- Lower half of the controller's case on a small school robot. It keeps the circuit board off a steel deck.
- Datum: the deck's top face, midway between its four M3 holes.
- Deck: flat, with four M3 holes at x ±20, y ±12, and an 8 mm hole at x 0, y 0 that takes the stub of the sprue under this part. Screws come up from below, through deck and board, into standoffs on the board.
- Board: 90 x 62 x 1.6 mm, with its underside at z = 7. Soldered legs reach 1.4 mm below it, anywhere outside a 7 mm circle round each screw and the outermost corners.
- Cover: 96 x 68 mm outside, 4 mm corners, 2 mm walls; it stands on this part at z = 8.
- Plug-in modules are pressed onto the board by thumb.
- Dry rooms up to 35 °C.
- One per robot, 2,000 a year.

The part is an insulating tray, with walls, bosses and ribs in one piece. Moulding gives all of that in one shot. ABS is stiff and cheap, and the room is cool.

The outside is 96 x 68 mm at the rim, to match the cover, and 8 mm high. Walls and floor are 2 mm, which leaves about 1 mm round the board.

Four bosses, 7 mm across at the top, carry the board at z = 7. That leaves 5 mm over the floor, where the soldered legs need 1.4. The screws clamp deck, boss and board in one stack, so the plastic needs no threads. Their 3.2 mm holes widen slightly upward, for draft.

The bosses stand near the middle, and the board's corners overhang them by 25 mm along and 19 across. Four short ribs, 7 x 1.4 mm, hold the corners up when a thumb presses a module in. All walls have 1 degree of draft. The outer bottom edge is rounded at 2.8 mm, so the wall stays even round the corner.

The model, in FreeCAD:

```python
"""Controller base."""

import math
import FreeCAD as App
import Part
from FreeCAD import Vector

M3_HOLE = 3.2
DRAFT = 1
WALL, ROOT_R = 2, 0.8  # thickness of walls and floor, and the inside radius where they meet
CASE_W = 96
CASE_L = 68
CASE_R = 4
BASE_H = 8
BOARD_W = 90
BOARD_L = 62
BOARD_Z = 7
POSTS = [(x, y) for x in (-20, 20) for y in (-12, 12)]
POST_BOSS_D = 7


def taper(height, angle=DRAFT):
    return height * math.tan(math.radians(angle))


def rounded_rectangle(width, length, radius, z):
    x, y = width / 2, length / 2
    cx, cy = x - radius, y - radius
    up = Vector(0, 0, 1)
    return Part.Wire([
        Part.makeLine(Vector(x, -cy, z), Vector(x, cy, z)),
        Part.makeCircle(radius, Vector(cx, cy, z), up, 0, 90),
        Part.makeLine(Vector(cx, y, z), Vector(-cx, y, z)),
        Part.makeCircle(radius, Vector(-cx, cy, z), up, 90, 180),
        Part.makeLine(Vector(-x, cy, z), Vector(-x, -cy, z)),
        Part.makeCircle(radius, Vector(-cx, -cy, z), up, 180, 270),
        Part.makeLine(Vector(-cx, -y, z), Vector(cx, -y, z)),
        Part.makeCircle(radius, Vector(cx, -cy, z), up, 270, 360),
    ])


def rectangle(width, length, z):
    x, y = width / 2, length / 2
    return Part.makePolygon([
        Vector(-x, -y, z), Vector(x, -y, z), Vector(x, y, z), Vector(-x, y, z), Vector(-x, -y, z),
    ])


def base_form(inset, floor, bottom_r):
    """Drafted block from the floor up to the rim, inset from the case, with a rounded bottom edge."""
    width, length, radius = CASE_W - 2 * inset, CASE_L - 2 * inset, CASE_R - inset
    t = taper(BASE_H - floor)
    form = Part.makeLoft([
        rounded_rectangle(width - 2 * t, length - 2 * t, radius - t, floor),
        rounded_rectangle(width, length, radius, BASE_H),
    ], True, True)
    return form.makeFillet(bottom_r, [e for e in form.Edges if e.CenterOfMass.z < floor + 0.01])


form = base_form(0, 0, WALL + ROOT_R)
cavity = base_form(WALL, WALL, ROOT_R)
base = form.cut(cavity)

height = BOARD_Z - WALL
bosses = [
    Part.makeCone(POST_BOSS_D / 2 + taper(height), POST_BOSS_D / 2, height, Vector(x, y, WALL))
    for x, y in POSTS
]

# ribs under the board's corners
rib = Part.makeLoft([
    rectangle(7, 1.4, WALL),
    rectangle(7 - 2 * taper(height), 1.4 - 2 * taper(height), BOARD_Z),
], True, True)
ribs = [
    rib.translated(Vector(x, y, 0))
    for x in (-(BOARD_W - 4) / 2, (BOARD_W - 4) / 2)
    for y in (-(BOARD_L - 4) / 2, (BOARD_L - 4) / 2)
]
base = base.fuse(bosses + ribs).removeSplitter()

holes = [
    Part.makeCone(M3_HOLE / 2, M3_HOLE / 2 + taper(BOARD_Z), BOARD_Z, Vector(x, y, 0))
    for x, y in POSTS
]
base = base.cut(holes)

result = base
Part.show(result)
```
